Design the wheel of the first reduction that rolls a robot's forearm. Measure along its shaft from the inner face of the motor plate.

The motor's pinion has 13 teeth of module 0.8, a profile shift of +0.3, and teeth from 2 to 13 mm. The centres are 49.2 mm apart, and we want about 8.5:1. The wheel's seat on the shaft is 10.01 mm in diameter, from 0 to 12 mm, where a 13 mm shoulder begins. At 0 it meets the inner ring of a 10 × 26 × 8 mm ball bearing; the outer ring stands still.

The chamber is 94 mm across. Another wheel, 73.4 mm in diameter on an axis 70.6 mm away, begins at 15 mm. Peak torque is 21 N·m, at up to 460 rpm in oil. Quantity: 2,000 a year.

The centres settle the tooth count: 2 × 49.2 / 0.8 − 13 = 110 teeth, which gives 8.46:1. A shift of −0.3 balances the pinion's and keeps the centres standard. The tip diameter is 89.1 mm, inside the 94 mm chamber.

The teeth are 9 mm wide, from 3 to 12 mm, so the pinion overlaps them by 1 mm at each end. That leaves 3 mm to the neighbouring wheel. A 13.5 mm hub, 3 mm long, touches only the bearing's inner ring.

The wheel is turned and hobbed from 16MnCr5, then case-hardened only 0.2 mm deep, because teeth this small would otherwise lose their tough core. Each tooth is thinned by 0.03 mm, as the flanks aren't ground after hardening.

The bore is ground to 9.98 mm. With 0.03 mm of interference it grips at about 300 MPa under the teeth, which carries over 40 N·m at friction of 0.12. No key is needed.

The part in CadQuery (millimetres):

```python
"""Roll gear."""

import math
import cadquery as cq

PRESS = 0.03
SEAT = 0.01
LEAD_IN = 0.5


def polar(radius, angle):
    return radius * math.cos(math.radians(angle)), radius * math.sin(math.radians(angle))


BACKLASH = 0.03
ROLL_WHEEL = (0.8, 110, -0.3, BACKLASH)  # module, teeth, shift, backlash
ROLL_BEARING_BORE = 10


def tip(gear):
    module, teeth, shift, _ = gear
    return module * (teeth + 2 + 2 * shift)


def half_tooth(gear, r):
    """Half the angle that an involute tooth takes up at a radius."""
    m, z, shift, backlash = gear
    pressure = math.radians(20)
    at_r = math.acos(min(1, m * z / 2 * math.cos(pressure) / r))
    thickness = m * (math.pi / 2 + 2 * shift * math.tan(pressure)) - backlash
    return math.degrees(thickness / (m * z) + math.tan(pressure) - pressure - math.tan(at_r) + at_r)


def cut_teeth(blank, gear, length):
    """Cuts spur teeth into a turned blank, the first on +x."""
    module, count, _, _ = gear
    top, root = tip(gear) / 2 + 0.05, tip(gear) / 2 - 2.25 * module
    pitch = 360 / count
    teeth = cq.Workplane("XY")
    for k in range(count):
        rise, fall = (
            [polar(r, k * pitch + s * half_tooth(gear, r)) for r in (root, (root + top) / 2, top)]
            for s in (-1, 1)
        )
        teeth = teeth.lineTo(*rise[0]) if k else teeth.moveTo(*rise[0])
        teeth = teeth.threePointArc(rise[1], rise[2]).lineTo(*fall[2]).threePointArc(fall[1], fall[0])
    return blank.intersect(teeth.close().extrude(length))


# z = 0 is the hub's face
hub_r, hub_length = 13.5 / 2, 3
width = 9
length = hub_length + width
tip_r = tip(ROLL_WHEEL) / 2
bore_r = (ROLL_BEARING_BORE + SEAT - PRESS) / 2

blank = (
    cq.Workplane("XZ")
    .polyline([
        (hub_r - LEAD_IN, 0),
        (hub_r, LEAD_IN),
        (hub_r, hub_length),
        (tip_r, hub_length),
        (tip_r, length - LEAD_IN),
        (tip_r - LEAD_IN, length),
        (bore_r + LEAD_IN, length),
        (bore_r, length - LEAD_IN),
        (bore_r, LEAD_IN),
        (bore_r + LEAD_IN, 0),
    ])
    .close()
    .revolve(360, (0, 0, 0), (0, 1, 0))
)

result = cut_teeth(blank, ROLL_WHEEL, length)
```
